This is the forearm of a palletizing robot: it hinges at the elbow, carries the wrist in front and is tilted by a rod at its tail. From the elbow axis, x forward and y up, it straddles the lower arm's head, about 240 mm wide, on two taper roller bearings of 110 mm outside whose cups start 138 mm either side of the middle. At x = 1,350 two bearings of 90 mm outside carry the wrist, whose fork is 180 mm wide. At x = −480 a rod eye 46 mm wide hangs on a 35 mm pin, with a 45 mm head in the left ear and an M24 × 2 thread in the right one. Wrist and load weigh 2.6 kN, doubled in a hard stop, and the rod then pulls up to 50 kN. A 19 mm cable bundle runs from elbow to wrist, shielded but within a fitter's reach. Dealers want places to bolt on equipment. Dusty hall; 400 a year.

Stiffness decides this part more than strength, because any sag shows at the load. I cast it hollow in ductile iron. At 400 a year the pattern and cores pay, and bearing seats, fork and cable room come in one piece.

Walls are 10 mm. At x = 600 the box is about 144 mm wide and 204 mm deep. A hard stop bends it with 5.2 × 0.75 = 3.9 kN m, about 11 MPa, and the steady load bends the arm by about half a millimetre.

At the elbow it widens into a saddle with inner faces at ±124 mm, about 4 mm clear of the lower arm's head. The front ends in a barrel 170 mm wide, 5 mm clear of the fork on each side. The tail has a 60 mm slot for the rod's eye.

The bundle runs inside on three bosses and leaves over the wrist pivot. Two rounded windows through both sides and an opening underneath let a hand reach the clips. Two outside pads have a pair of M8 threads each for the dealer. The middle clip's M6 screw sits between the threads of the pad at x = 700, where its head would stand 6 mm proud and keep a flat bracket off. So a counterbore 11 mm wide and 7 mm deep sinks it 1 mm below the face, and the screw here is an M6 × 35, where the other two clips take M6 × 40. The M8 holes break through into the cable room, after about 14 mm at this pad and 19 mm at the front one, where the thread ends at 18 mm and a longer screw would jam before it clamps. The bundle lies about 30 mm in at the nearest, so the dealer's screws may reach in 16 mm at most.

The model, in FreeCAD:

```python
"""Upper arm."""

import math

import FreeCAD as App
import Part
from FreeCAD import Vector

UPPER_L = 1350
CRANK_L = 480
DRAFT = 1.5
LEAD_IN = 1
PRESS = 0.04
COARSE = {3: 0.5, 4: 0.7, 5: 0.8, 6: 1, 8: 1.25, 10: 1.5, 12: 1.75, 16: 2, 20: 2.5, 24: 3}
CLEAR = {3: 3.4, 4: 4.5, 5: 5.5, 6: 6.6, 8: 9, 10: 11, 12: 13.5, 16: 17.5, 20: 22, 24: 26}
FORK_GAP, FORK_OUT, FORK_SEAT, ROD_PIN_HEAD = 30, 68, 27, 45
UPPER_OUTLINE = [(UPPER_L, 0, 70), (-180, -4700, 5000), (-60, -97, 400), (-CRANK_L, 0, 64), (0, -110, -205), (150, -3940, -4000)]
UPPER_HALVES = [(-560, 70), (0, 86), (600, 72), (1440, 62)]
UPPER_EDGE, UPPER_WALL = 26, 10
SADDLE_OUTLINE = [(0, 0, 84), (215, 120, 36), (60, 215, 36), (-190, 150, 36)]
SADDLE_IN, SADDLE_FACE = 124, 182
UPPER_WINDOWS, UPPER_WINDOW_W = [((10, 228), (170, 212)), ((458, 170), (615, 144))], 62
BARREL_D, BARREL_HALF = 152, 85
ARM_CLIPS, ARM_CLIP_BOSS = [(270, 190, -84), (700, 130, -73), (975, 75, -68)], 30  # bosses in the left wall
ARM_PADS, ARM_PAD_PITCH = [ARM_CLIPS[1], (1180, 25, -68)], 60  # each with two M8 threads for the user's equipment
NOSE_WAYS, NOSE_HALF, NOSE_R = [(1290, 1450, -40, 130), (1210, 1340, 14, 74)], 24, 50  # the cable leaves over the wrist pivot
PIN_THREAD = 24
EYE_BEARING = (35, 72, 28)
ELBOW_BEARING, PIVOT_BEARING = (60, 110, 23.75, 22, 19), (50, 90, 21.75, 20, 17)  # 30212 and 30210: bore, outside, width, cone, cup
COLLAR_SEAL = (80, 100, 7)
ELBOW_CUP = 138
WRIST_CONE = 70
CUP_SHOULDER = 80
FLIP = App.Placement(Vector(0, 0, 0), App.Rotation(Vector(1, 0, 0), 180))
SIDES = (App.Placement(), FLIP)  # z to the right, z to the left


def pos(x, y, z):
    return App.Placement(Vector(x, y, z), App.Rotation())


def outline(circles, inset=0, z=0):
    """The wire of a belt laid round the circles."""
    rims = [(Vector(x, y, z), r - inset) for x, y, r in circles]
    if len(rims) == 1:
        return Part.Wire(Part.Circle(rims[0][0], Vector(0, 0, 1), rims[0][1]).toShape())
    normals = [math.atan2((q - p).y, (q - p).x) - math.acos((r - s) / (q - p).Length) for (p, r), (q, s) in zip(rims, rims[1:] + rims[:1])]
    on = lambda rim, a: rim[0] + Vector(math.cos(a), math.sin(a), 0) * rim[1]
    edges = []
    for k, rim in enumerate(rims):
        a, b = normals[k - 1], normals[k]
        sweep = (b - a) % math.tau if rim[1] > 0 else -((a - b) % math.tau)
        edges.append(Part.Arc(on(rim, a), on(rim, a + sweep / 2), on(rim, b)).toShape())
        edges.append(Part.LineSegment(on(rim, b), on(rims[(k + 1) % len(rims)], b)).toShape())
    return Part.Wire(edges)


def drafted(circles, z0, z1, parting=None, edge=0, inset=0, draft=DRAFT):
    """The outline from z0 to z1, widest at the parting (z0 if left out), with its far edges rounded."""
    parting = z0 if parting is None else parting
    levels = sorted({z0, z1, parting})
    body = Part.makeLoft([outline(circles, inset + abs(z - parting) * math.tan(math.radians(draft)), z) for z in levels], True, True)
    if edge:
        body = body.makeFillet(edge, [e for z in {z0, z1} - {parting} for e in body.Edges if abs(e.CenterOfMass.z - z) < 0.01])
    return body


def crowned(circles, halves, edge, wall=0, along=Vector(1, 0, 0)):
    """A limb with that side outline, whose half width flows through the rows (place, half); with wall, the room inside it."""
    crown = [along * x + Vector(0, 0, half - wall) for x, half in halves]
    feet = [along * halves[k][0] + Vector(0, 0, -1) for k in (-1, 0)]
    curve = Part.BSplineCurve()
    curve.interpolate(crown)
    profile = Part.Face(Part.Wire([curve.toShape()] + Part.makePolygon([crown[-1], *feet, crown[0]]).Edges))
    across = along.cross(Vector(0, 0, 1)) * 600
    limb = drafted(circles, 0, max(p.z for p in crown) + 10, inset=wall)
    limb = limb.common(profile.extrude(across).fuse(profile.extrude(across * -1)))
    limb = limb.makeFillet(edge - wall, [e for e in limb.Edges if min(v.Z for v in e.Vertexes) > 1])
    return limb.fuse(limb.mirror(Vector(0, 0, 0), Vector(0, 0, 1))).removeSplitter()


def oblong(x0, x1, y0, y1, r):
    return [(x1 - r, y1 - r, r), (x0 + r, y1 - r, r), (x0 + r, y0 + r, r), (x1 - r, y0 + r, r)]


def slot(x, y, length, width, depth):
    """A slot along x, centred on z = 0, that runs from y down by the depth."""
    half = (length - width) / 2
    face = Part.Face(outline([(x - half, 0, width / 2), (x + half, 0, width / 2)], z=-y))
    return face.extrude(Vector(0, 0, depth)).rotated(Vector(0, 0, 0), Vector(1, 0, 0), 90)


def spun(*points):
    """The polygon of (radius, z) revolved about z."""
    corners = [Vector(r, 0, z) for r, z in points]
    return Part.Face(Part.makePolygon(corners + corners[:1])).revolve(Vector(0, 0, 0), Vector(0, 0, 1), 360)


def bore(*steps, lead=LEAD_IN, above=0):
    """A stepped bore of (diameter, depth) down from the origin, with a lead-in at its mouth or a run above it."""
    r = steps[0][0] / 2
    points = [(0, above), (r + lead, above)]
    if lead:
        points.append((r, -lead))
    for d, depth in steps:
        if d / 2 != points[-1][0]:
            points.append((d / 2, points[-1][1]))
        points.append((d / 2, -depth))
    return spun(*points, (0, points[-1][1]))


def tapped(d, depth):
    """A blind thread down from the origin, with the tap drill's run-on below it."""
    pitch = COARSE[d]
    core, floor = round(d - pitch, 1) / 2, depth + 2 * pitch
    return spun((0, 0), (d / 2, 0), (d / 2, -depth), (core, -depth), (core, -floor), (0, -floor - core * math.tan(math.radians(20))))


def rod_fork(reach=78):
    """The gap in which the parallel rod's eye swings."""
    gap = drafted(oblong(-CRANK_L - 110, -CRANK_L + reach, -190, 260, 20), -FORK_GAP, FORK_GAP, 0, 6)
    return gap.cut(drafted([(-CRANK_L, 0, 22)], FORK_GAP + 1, FORK_SEAT - 2, draft=5))


def rod_pin_bore():
    """The seats and thread of a rod pin, from the left."""
    pin = bore((ROD_PIN_HEAD, FORK_OUT + FORK_SEAT), (EYE_BEARING[0], FORK_OUT + FORK_SEAT + 12), (PIN_THREAD, 180), lead=0, above=12)
    return pin.transformed((pos(-CRANK_L, 0, -FORK_OUT) * FLIP).toMatrix())


def upper_arm_skin():
    saddle = crowned(SADDLE_OUTLINE, [(-100, 174), (0, 178), (70, 166), (130, 122), (190, 84), (270, 62)], 20, along=Vector(0, 1, 0))
    skin = crowned(UPPER_OUTLINE, UPPER_HALVES, UPPER_EDGE)
    skin = skin.fuse(saddle)
    for side in SIDES:
        skin = skin.fuse(drafted([(0, 0, 72)], 140, SADDLE_FACE, draft=5).transformed(side.toMatrix()))
    skin = skin.fuse(drafted([(UPPER_L, 0, BARREL_D / 2)], -BARREL_HALF, BARREL_HALF, 0))
    for x, y, z in ARM_CLIPS[::2]:
        skin = skin.fuse(drafted([(x, y, 18)], z + 9, z, draft=15))
    for x, y, z in ARM_PADS:
        skin = skin.fuse(drafted([(x, y + side * ARM_PAD_PITCH / 2, 18) for side in (-1, 1)], z + 9, z, draft=15))
    return skin.removeSplitter()


def upper_arm_room():
    """The hollow, its windows, the cable's ways in and out, a hand hole, and the gap between the ears."""
    room = crowned(UPPER_OUTLINE, UPPER_HALVES, UPPER_EDGE, UPPER_WALL)
    block = Part.makeBox(1640, 800, 170, Vector(440 - 820, -400, -85))
    block = block.makeFillet(50, [e for e in block.Edges if abs(e.BoundBox.YLength - 800) < 0.01])
    room = room.common(block)
    for x, y, z in ARM_CLIPS:
        room = room.cut(drafted([(x, y, 13)], z, z + ARM_CLIP_BOSS, draft=3))
    for ends in UPPER_WINDOWS:
        room = room.fuse(drafted([(*at, UPPER_WINDOW_W / 2 + 2) for at in ends], -130, 130, 0))
    room = room.fuse(drafted([(300, 20, 40), (0, -107, 205), (-270, -45, 40), (-260, -290, 40), (260, -290, 40)], -SADDLE_IN, SADDLE_IN, 0, 10))
    room = room.fuse(drafted(oblong(-CRANK_L + 30, -CRANK_L + 166, -120, 36, 20), 3 - FORK_GAP, FORK_GAP - 3, 0, 3))
    room = room.fuse(slot(30, 125, 260, 96, 100))
    room = room.fuse(slot(1120, 20, 190, 66, 130))
    for sides in NOSE_WAYS:
        room = room.fuse(drafted(oblong(*sides, 14), -NOSE_HALF, NOSE_HALF, 0, 6))
    room = room.removeSplitter()
    room = room.cut(Part.makeCylinder(NOSE_R, 2 * BARREL_HALF, Vector(UPPER_L, 0, -BARREL_HALF)))
    return room.removeSplitter()


arm = upper_arm_skin()
arm = arm.cut(upper_arm_room())
arm = arm.cut(rod_fork())
arm = arm.cut(rod_pin_bore())
for side in SIDES:
    elbow = bore((ELBOW_BEARING[1] - PRESS, SADDLE_FACE - ELBOW_CUP), (COLLAR_SEAL[1], 60))
    arm = arm.cut(elbow.transformed((side * pos(0, 0, SADDLE_FACE)).toMatrix()))
    wrist = bore((PIVOT_BEARING[1] - PRESS, BARREL_HALF - WRIST_CONE + PIVOT_BEARING[2]))
    arm = arm.cut(wrist.transformed((side * pos(UPPER_L, 0, BARREL_HALF)).toMatrix()))
arm = arm.cut(Part.makeCylinder(CUP_SHOULDER / 2, 2 * BARREL_HALF, Vector(UPPER_L, 0, -BARREL_HALF)))
for x, y, z in ARM_CLIPS:
    arm = arm.cut(Part.makeCylinder(CLEAR[6] / 2, 100, Vector(x, y, z - 50)))
# sinks the clip screw's head below the pad, so that a flat bracket seats
arm = arm.cut(bore((11, 7), lead=0).transformed((pos(*ARM_CLIPS[1]) * FLIP).toMatrix()))
for x, y, z in ARM_PADS:
    for side in (-1, 1):
        arm = arm.cut(tapped(8, 18).transformed((pos(x, y + side * ARM_PAD_PITCH / 2, z) * FLIP).toMatrix()))

result = arm.removeSplitter()
Part.show(result)
```
